Two of these enclose a round gauge, meeting at the plane x = 0: 8,000 a year. Heights are from the casing's underside.

- A 12.7 mm tube leaves downward on the axis; a nut 31 mm across corners is already on it.
- The insulated core is 71 mm across, from height 4 to 72.5.
- At height 13, 6 mm spacers end at x = ±35.5 and take M3 countersunk screws from outside.
- At 65 to 67.5, four stops on the diagonals bear on the casing at radius 36.5.
- A cap, 78 mm across, has its lower edge at 89, a 73 mm bore and a ceiling at 94.5. Lugs inside it reach radius 33.85. M2.5 screws run through on the y axis at 91.5.
- A label, 17 x 59 mm, centred at 69.35, needs protection from rubbing.

Elbows push the cap sideways with 100 N. The casing also screens picofarad signals. Limit: 95 mm across.

The nut can't pass a floor that fits the tube, so the casing closes from two sides. At 8,000 a year, die-cast A380 gives a screening metal wall with its bosses and neck formed in. One shape serves both sides: a tongue on one edge enters a rebate on the other, and reaches 1.2 mm past the 0.8 mm seam.

The wall is 2.5 mm at 39 mm radius, so its inside meets the stops at 36.5 mm. End faces lean 1° for the die. A boss, 9 mm across, reaches in to the spacer and out to 41 mm, which gives the countersunk head its depth.

The neck, 36 mm in radius with a 2 mm wall, fits between the cap's bore and its lugs. Each edge has half a hole, so one cap screw ties both halves.

The label's field is 0.6 mm deep, which keeps a thin film below the surface. Ten shallow grooves ring the upper part.

The part in build123d (millimetres):

```python
"""Housing half. Both halves are one casting: the tongue on one edge enters the rebate on the other."""

from math import radians, tan
from build123d import *

ROOT_R = 0.5
HOUSING_Z, HOUSING_R, HOUSING_H, WALL, FOOT_R, SEAM, DRAFT = 65, 39, 87.5, 2.5, 2.5, 0.8, 1
GROOVES, GROOVE_TOP, GROOVE_PITCH, GROOVE_W, GROOVE_FLOOR, GROOVE_DEPTH, GROOVE_END = 10, 84.2, 3.3, 1.5, 0.8, 0.5, 3
FIELD_GROOVES, FIELD_ANGLE, FIELD_DEPTH, CREST_DROP = (2, 7), 90, 0.6, 0.05
BOSS_D, BOSS_Z, BOSS_OUT, BOSS_IN = 9, 13, 41, 35.5
HUB_D, HUB_H, HUB_BORE = 19, 1.5, 13.2
TONGUE_T, TONGUE_L, TONGUE_TOP, LAP_PLAY = 1.1, 2, 72.5, 0.2  # the lap inside the seam
NECK_R, NECK_WALL, NECK_H = 36, 2, 7
CAP_Z = 154
CAP_HOLE_Z = 2.5
GROOVE_ZS = [GROOVE_TOP - i * GROOVE_PITCH for i in range(GROOVES)]
FIELD_TOP, FIELD_LOW = (GROOVE_ZS[i] for i in FIELD_GROOVES)
UP = (Align.CENTER, Align.CENTER, Align.MIN)
CUT = Mode.SUBTRACT


def ring(outer, inner, height):
    with BuildPart() as part:
        Cylinder(outer / 2, height, align=UP)
        Hole(inner / 2)
    return part.part


def radial(angle, radius, z):
    """A place on a round wall, its z axis pointing outward."""
    return Rot(0, 0, angle) * Pos(radius, 0, z) * Rot(0, 90, 0)


def half_drum(radius, low, high, *rounds):
    """Half a cylinder on the +x side, whose ends lean in by the draft; rounds: the radii of its lower and upper edge."""
    lean = radius * tan(radians(DRAFT))
    with BuildPart() as drum:
        with BuildSketch(Plane.XZ):
            Polygon((SEAM / 2, low), (radius + 1, low + lean), (radius + 1, high - lean), (SEAM / 2, high), align=None)
        extrude(amount=radius + 1, both=True)
        Cylinder(radius, 4 * HOUSING_H, rotation=(0, 0, 180), mode=Mode.INTERSECT)
        for end, r in zip((0, -1), rounds):
            fillet(drum.edges().filter_by(GeomType.ELLIPSE).sort_by(Axis.Z)[end], r)
    return drum.part


drilled = True

inside, edge, flare = HOUSING_R - WALL, SEAM / 2, GROOVE_W - GROOVE_FLOOR
with BuildPart() as grooves:
    with Locations((0, 0, GROOVE_ZS[-1])):  # the ribs' crests lie just under the wall's face
        add(ring(2 * (HOUSING_R + 0.3), 2 * (HOUSING_R - CREST_DROP), GROOVE_TOP - GROOVE_ZS[-1]))
    for bands, depth, angle in (([(z, z) for z in GROOVE_ZS], GROOVE_DEPTH, 180), ([(FIELD_LOW, FIELD_TOP)], FIELD_DEPTH, FIELD_ANGLE)):
        with BuildSketch(Plane.XZ.rotated((0, 0, -angle / 2))):
            for low, high in bands:
                low, high, floor = low - GROOVE_FLOOR / 2, high + GROOVE_FLOOR / 2, HOUSING_R - depth
                Polygon((floor, low), (floor + 2 * GROOVE_DEPTH, low - flare), (floor + 2 * GROOVE_DEPTH, high + flare), (floor, high), align=None)
        revolve(axis=Axis.Z, revolution_arc=angle)
    split(bisect_by=Plane.YZ.offset(GROOVE_END))
with BuildPart() as half:
    add(half_drum(HOUSING_R, 0, HOUSING_H, FOOT_R))
    add(half_drum(NECK_R, HOUSING_H / 2, HOUSING_H + NECK_H))
    fillet(half.edges().filter_by(GeomType.ELLIPSE).sort_by(Axis.Z)[-3:].sort_by(SortBy.LENGTH)[:2].sort_by(Axis.Z)[0], ROOT_R)
    add(half_drum(HUB_D / 2, -HUB_H, WALL))
    with BuildSketch(Plane.YZ.offset(HOUSING_R - 1)):
        with Locations((0, BOSS_Z)):
            Circle(BOSS_D / 2)
    extrude(amount=BOSS_OUT - HOUSING_R + 1, taper=3)
    fillet(half.edges().sort_by(Axis.X)[-1], 0.7)
    add(half_drum(inside, WALL, HOUSING_H - WALL, 1, 1), mode=CUT)
    add(half_drum(NECK_R - NECK_WALL, HOUSING_H / 2, 2 * HOUSING_H), mode=CUT)
    Cylinder(HUB_BORE / 2, 4 * WALL, mode=CUT)
    with BuildSketch(Plane.YZ.offset(inside + 0.5)):
        with Locations((0, BOSS_Z)):
            Circle(BOSS_D / 2)
    extrude(amount=BOSS_IN - inside - 0.5, taper=5)
    add(grooves.part, mode=CUT)
    with BuildSketch(Plane.XY.offset(2 * WALL)):  # tongue
        with Locations((edge - TONGUE_L / 2, -inside - TONGUE_T / 2)):
            Trapezoid(TONGUE_T, TONGUE_L, 87, rotation=90)
    extrude(amount=TONGUE_TOP - 2 * WALL)
    with BuildSketch(Plane.XY.offset(2 * WALL - LAP_PLAY)):  # rebate
        with Locations((TONGUE_L / 2 - edge + LAP_PLAY, inside + LAP_PLAY)):
            Trapezoid(2 * TONGUE_T, TONGUE_L, 87, rotation=-90)
    extrude(amount=TONGUE_TOP - 2 * WALL + 2 * LAP_PLAY, mode=CUT)
    with Locations(radial(90, 0, CAP_Z + CAP_HOLE_Z - HOUSING_Z)):  # half a hole for each cap screw
        Hole(1.45)
    if drilled:
        with Locations(radial(0, BOSS_OUT, BOSS_Z)):
            CounterSinkHole(1.7, 3.36, counter_sink_angle=90)

result = half.part
```
